This part holds the motor of a robot's wrist joint between the reducer and the housing. Distances run rearward from the reducer's face.

- Reducer: Ø70, eight M3 on Ø64 every 45°. Six of these screws also clamp this part against a housing seat at 7.5.
- Housing: behind that seat, everything must pass its Ø55 bore, which centres this part.
- Front bearing plate: Ø57.99 × 1.94. It must never hold this part off the reducer.
- Stator: Ø50, from 7 to 15, bonded. Windings: Ø46.8, from 3 to 19, leads out at 90°.
- Rear bearing: 26 × 5 at 20, bonded, pushed rearward with 80 N. Its seat must be true to the plate's within 0.022.
- Brake: at 26, three M3 on a 21.5 radius at 60°, 180° and 300°.
- Peak torque 28 N m.
- 9,000 a year.

The 0.022 mm between bearing seats decides how this is made. The case is turned from 6061 bar, and the plate's recess, the stator's bore and the bearing's seat are all bored in one chucking.

A flange of Ø70 × 7.5 is clamped between reducer and housing. Behind it the case is Ø54.96 to fit the housing's bore, then slightly smaller. The plate's recess is 2 mm deep, so the 1.94 mm plate stays below the face and the case seats on the reducer alone.

The stator's bore is Ø50.06, with room for adhesive, and leaves a wall of at least 2.15 mm. It ends in a small shoulder at 15 mm that stops the stator. Past it, Ø48.8 clears the windings by 1 mm. The end wall is 6 mm thick: 5 for the bearing and a 1 mm lip that takes the 80 N. It also gives the brake's M3 screws full threads. A Ø6.5 hole in the side lets the leads out.

The part in build123d (millimetres):

```python
"""Small motor case. The reducer's face, from which the brief measures, is z = 25.5; z runs rearward."""

import math
from dataclasses import dataclass
from build123d import *

SEAM = 1  # running gap between two links
SLIP = 0.04  # play of a pilot, off the shaft
PRESS = 0.04  # a ground seat over its hub's H7 bore
BEARING_PLAY = 0.02  # of a bonded ring
BEARING_FLOAT = 0.5  # least free travel of the tube bearing's inner ring, each way
BOND = 0.06  # room for adhesive, on the diameter
WAVE_WASHERS = 2  # nested, so that the rotor's preload exceeds the wave generator's thrust
LEAD_IN = 0.5
EDGE = 0.3
CLEARANCE = {2.5: 2.9, 3: 3.4, 4: 4.5, 8: 9}
LOCATING_TURN = 3  # one screw of each coupling stands out of step, so that it fits one way only
PCB = 1.6
LONG_POST = 8
SHORT_POST = 6
BRAKE_M = 3
BRAKE_ANGLES = (60, 180, 300)
MOTOR_LEAD_ANGLE = 90
CARTRIDGE_ANGLES = (90, 270)  # two screws close a cartridge and clock it in its housing
RING_LIP = 0.5  # of the output code ring, which stops on the cable tube's end
HALL_OFFSET = 1.8  # iC-MU: its master track lies this far outside the chip's middle, its nonius track as far inside


@dataclass(eq=False)
class JointSize:
    """One size of joint. Its z runs from the housing's front face toward the cap, its x toward the branch."""
    name: str
    od: float  # barrel
    front: float  # front face to the branch's axis
    length: float
    neck: float  # barrel's axis to the branch's face
    neck_d: float
    blend: float
    wall: float
    neck_bore: float
    mouth: float  # bore that takes the cap
    skirt_band: tuple  # of the diameter of a cap's skirt, which squeezes the O-ring
    hub: float  # coupling: the hub that a spigot takes
    hub_depth: float
    spigot: float
    spigot_l: float
    band: tuple  # seam band, unstretched: bore, back; thickness of its lip
    track: tuple  # where that lip runs: bore, depth
    screw_at: float  # radial screws from the branch's face
    throat: float
    m: float  # thread of the joint's screws
    n: int  # screws in a circle
    screws: tuple  # lengths: coupling, output, cartridge, housing
    gear: int  # reducer's frame size
    gear_d: float
    gear_pcd: float
    spline_d: float
    spline_bore: float
    spline_pcd: float
    spline_z: float
    spline_t: float
    race_t: float
    hat_t: float
    hat_bore: float
    flange_end: float
    grease_seal: tuple  # O-ring bore and cord
    case_d: float
    case_flange: float
    bulkhead: float
    notch: tuple  # diameter, distance from the axis
    plate_d: float
    plate_t: float
    coaxial: float  # position zone of the pilots and bearing seats that centre the wave generator
    stator: tuple  # outside, inside, stack, over the windings, bare rim
    rotor_bore: float
    bearing: tuple  # name, bore, outside, width
    wave: tuple  # wave washer: bore, sheet, working height, free height, newtons at the working height
    shaft_bore: float
    seat: float  # for wave generator and brake hub
    hub_seat: float
    hub_press: float  # that seat over the H6 bore of the aluminium encoder hub, which must still grip when hot
    tube_bore: float
    tube_bearing: tuple
    brake: tuple  # outside, bore, length
    post_r: float
    code_rings: tuple  # outside of the output ring, inside and outside of the motor ring
    sensor: tuple  # that reads them: type, width of a pole
    pole_pairs: tuple  # on the output ring's master track, on the motor ring's single track
    reader_d: float
    reader_hole: float
    board_d: float
    board_hole: float  # passes the bus plug
    board_flat: float
    grommet: tuple  # hole, bore, flange, lip
    sockets: dict  # on the drive board: angle, distance from the axis
    power: dict  # sockets that lie on it: x and y of the mouth, heading

    def __post_init__(self):
        self.hub_z = -SEAM - self.hub_depth
        self.coupling_z = -SEAM + self.screw_at
        self.race_z = self.spline_z + self.spline_t + 1
        self.hat_z = self.race_z + self.race_t
        self.case_z = self.hat_z + self.hat_t
        self.seat_z = self.case_z + self.case_flange
        self.bulkhead_z = self.seat_z + self.bulkhead
        self.room_z = self.case_z + self.plate_t
        self.wall_z = self.room_z + self.stator[3] + 2
        self.stack_z = (self.room_z + self.wall_z - self.stator[2]) / 2
        self.stack_end = self.stack_z + self.stator[2]
        self.brake_z = self.wall_z + self.bearing[3] + 1
        self.brake_end = self.brake_z + self.brake[2]
        self.reader_z = self.brake_end + LONG_POST
        self.ring_z = self.reader_z - 1.5
        self.sensor_r = [pairs * self.sensor[1] / math.pi - HALL_OFFSET for pairs in self.pole_pairs]
        self.tube_end = self.ring_z - RING_LIP
        self.shaft_end = self.brake_end - 1
        self.steady_z = self.shaft_end + BEARING_FLOAT
        self.steady_end = self.steady_z + self.tube_bearing[3]
        self.board_z = self.reader_z + PCB + SHORT_POST
        self.wire_plate_z = self.board_z + PCB + SHORT_POST
        self.wave_z = self.room_z - self.bearing[3] - self.wave[2] - (WAVE_WASHERS - 1) * self.wave[1]
        self.front_bore = self.gear_d + 0.2
        self.bolt_angles = [360 * k / self.n for k in range(self.n)]
        self.coupling_angles = [a + 180 / self.n + (0 if a else LOCATING_TURN) for a in self.bolt_angles]
        self.housing_angles = [a for a in self.bolt_angles if a not in CARTRIDGE_ANGLES]


SMALL = JointSize(
    "Small", od=78, front=52, length=100, neck=49, neck_d=77.5, blend=8,
    # the rest lies inside
    wall=3.5, neck_bore=67, mouth=71.6, skirt_band=(-0.16, 0.16),
    hub=61, hub_depth=2, spigot=67.5, spigot_l=9.5, band=(67, 69, 1.1), track=(73, 7), screw_at=4.6, throat=55,
    m=3, n=8, screws=(8, 10, 16, 20),
    gear=14, gear_d=70, gear_pcd=64, spline_d=50, spline_bore=36, spline_pcd=44, spline_z=2, spline_t=6, race_t=14, hat_t=2.5, hat_bore=54,
    flange_end=7.5, grease_seal=(37, 1), case_d=55, case_flange=7.5, bulkhead=4.5, notch=(8, 30.9), plate_d=58, plate_t=2, coaxial=0.022,
    stator=(50, 35, 8, 16, 1.6), rotor_bore=26, bearing=("6803", 17, 26, 5), wave=(21.4, 0.3, 1.4, 2.5, 40),
    shaft_bore=13.5, seat=16, hub_seat=15.5, hub_press=PRESS, tube_bore=10, tube_bearing=("6701", 12, 18, 4),
    brake=(50, 23, 11), post_r=21.5, code_rings=(29, 30, 35), sensor=("iC-MU", 1.28), pole_pairs=(32, 40), reader_d=51, reader_hole=11,
    board_d=60, board_hole=12, board_flat=14.2, grommet=(5, 2.5, 8, 1.5),
    sockets={"J3": (88, 22), "J4": (-103, 25), "J5": (-54, 25), "J6": (44, 25), "J7": (-80, 25)},
    power={"J1": (13, 8, 180), "J2": (13, -11, 180)})
UP = (Align.CENTER, Align.CENTER, Align.MIN)
DOWN = (Align.CENTER, Align.CENTER, Align.MAX)
FLIP = Rot(180, 0, 0)


def bevelled(corners):
    """The points of an outline whose corners are (r, z) or (r, z, chamfer)."""
    points = []
    for before, corner, after in zip(corners[-1:] + corners[:-1], corners, corners[1:] + corners[:1]):
        if len(corner) == 2:
            points.append(corner)
            continue
        for other in (before, after):
            share = corner[2] / math.dist(corner[:2], other[:2])
            points.append(tuple(c + (o - c) * share for c, o in zip(corner[:2], other)))
    return points


def half_section(corners, plane=Plane.XZ):
    with BuildSketch(plane) as section:
        with BuildLine():
            Polyline(*bevelled(corners), close=True)
        make_face()
    return section.sketch


def polar(r, angle, z=0):
    return Vector(r * math.cos(math.radians(angle)), r * math.sin(math.radians(angle)), z)


def around(r, angles, z, facing=1):
    """Places on a bolt circle, whose z looks along the axis or against it."""
    return [Pos(polar(r, a, z)) * (Location() if facing > 0 else FLIP) for a in angles]


def radial(r, angles, z):
    """Places round a cylinder, whose z looks outward."""
    return [Plane(polar(r, a, z), x_dir=(0, 0, 1), z_dir=polar(1, a)).location for a in angles]


def motor_case_outline(s):
    flange, r, recess, bore = s.gear_d / 2, (s.case_d - SLIP) / 2, s.plate_d / 2, (s.stator[0] + BOND) / 2
    seat, coils, lip = (s.bearing[2] + BEARING_PLAY) / 2, s.stator[0] / 2 - s.stator[4] + 1, s.brake_z - 1
    return [(recess, s.case_z, EDGE), (flange, s.case_z, EDGE), (flange, s.seat_z, LEAD_IN), (r, s.seat_z), (r, s.bulkhead_z + 1), (r - EDGE, s.bulkhead_z + 2),
            (r - EDGE, s.brake_z, 1), (seat - 1.5, s.brake_z), (seat - 1.5, lip), (seat, lip), (seat, s.wall_z, EDGE), (coils, s.wall_z),
            (coils, s.stack_end), (bore, s.stack_end), (bore, s.room_z, LEAD_IN), (recess, s.room_z)]


def lead_window(s):
    """Diameter and height of the hole for the motor's leads."""
    d = 2 * s.m + 0.5
    return d, s.wall_z - d / 2 - 0.5


s = SMALL

with BuildPart() as piece:
    revolve(half_section(motor_case_outline(s)), Axis.Z)
    with Locations(around(s.gear_pcd / 2, s.bolt_angles, s.case_z)):
        Cylinder(CLEARANCE[s.m] / 2, s.case_flange, align=UP, mode=Mode.SUBTRACT)
    with Locations(around(s.post_r, BRAKE_ANGLES, s.wall_z)):
        Cylinder(BRAKE_M / 2, s.brake_z - s.wall_z, align=UP, mode=Mode.SUBTRACT)
    with Locations(radial(s.case_d / 2, [MOTOR_LEAD_ANGLE], lead_window(s)[1])):
        Cylinder(lead_window(s)[0] / 2, 6, align=DOWN, mode=Mode.SUBTRACT)

result = piece.part
```
